In a monochromator, each of two round concave mirrors, 25 mm across and 5 mm thick, has to be aimed once on the bench and then stay put. The holder stands on a machined pad 26 mm across, with an M3 thread 3.25 mm from the pad's centre, toward the mirror's front. The mirror's centre must be 31 mm above the pad, and its back 6.75 mm behind the pad's centre. It must turn and slide a little on the pad and tip up and down. The lid is 58 mm above the pad, and tools come from above. The mirror weighs about 6 g. Instruments are carried about and see 10 to 45 °C. With two in each, the shop needs 2,400 a year.

Nearly every feature can lie in one cross-section, so the mount is a 24 mm length sawn from a 6063 extrusion, with two holes drilled and one of them tapped. That suits 2,400 a year better than milling each from a block.

The section is an L with 4 mm walls, 25 mm deep and 45 mm high. A 3 mm ledge on the upright carries the mirror's edge 18.5 mm above the pad, which puts its centre at 31 mm. The glass is bonded against the upright.

Under the heel runs a rib, 2 mm wide and 0.5 mm high. The clamp screw passes a 6 mm hole 14 mm from the back, so the mount can slide 1.5 mm any way and swing; a 9 mm washer just spans the hole at the end of that slide. An M3 jack screw at 21.5 mm stands on the pad and tips the mount about the rib: one turn is 0.5 mm over 20.5 mm, or 1.4°. The clamp pulls down between rib and jack, so tightening it loads both and locks the setting.

The model, in FreeCAD:

```python
"""Mirror mount. A length of extrusion with a ledge for the mirror. It is swung and slid on its screw, and tipped about its rib by the jack screw.

x runs forward from the mount's back, which is 10.75 mm behind the pad's centre; z runs up from the pad.
PAD_Z and BEAM are the heights of pad and mirror centre over the underside of the monochromator's box.
"""

import FreeCAD as App
import Part
from FreeCAD import Vector

PAD_Z = 7
BEAM = 38
MIRROR_D = 25
MOUNT = (25, 45, 24)
MOUNT_T = 4
MOUNT_RIB = (2, 0.5)
MOUNT_SCREW = 14
MOUNT_HOLE = 6
JACK_X = 21.5


def length(span):
    return span[1] - span[0]


MOUNT_TOP = MOUNT_RIB[1] + MOUNT_T
MIRROR_LEDGE = BEAM - PAD_Z - MIRROR_D / 2


def block(xs, ys, zs):
    return Part.makeBox(length(xs), length(ys), length(zs), Vector(xs[0], ys[0], zs[0]))


def disc(d, z0, z1, x, y):
    return Part.makeCylinder(d / 2, z1 - z0, Vector(x, y, z0))


ys = (-MOUNT[2] / 2, MOUNT[2] / 2)
part = block((0, MOUNT_RIB[0]), ys, (0, MOUNT_RIB[1])).multiFuse([
    block((0, MOUNT[0]), ys, (MOUNT_RIB[1], MOUNT_TOP)),
    block((0, MOUNT_T), ys, (MOUNT_TOP, MOUNT[1])),
    block((MOUNT_T, MOUNT_T + 3), ys, (MIRROR_LEDGE - 2, MIRROR_LEDGE)),
])
for d, x in ((MOUNT_HOLE, MOUNT_SCREW), (3, JACK_X)):
    part = part.cut(disc(d, 0, MOUNT_TOP, x, 0))

result = part.removeSplitter()
Part.show(result)
```
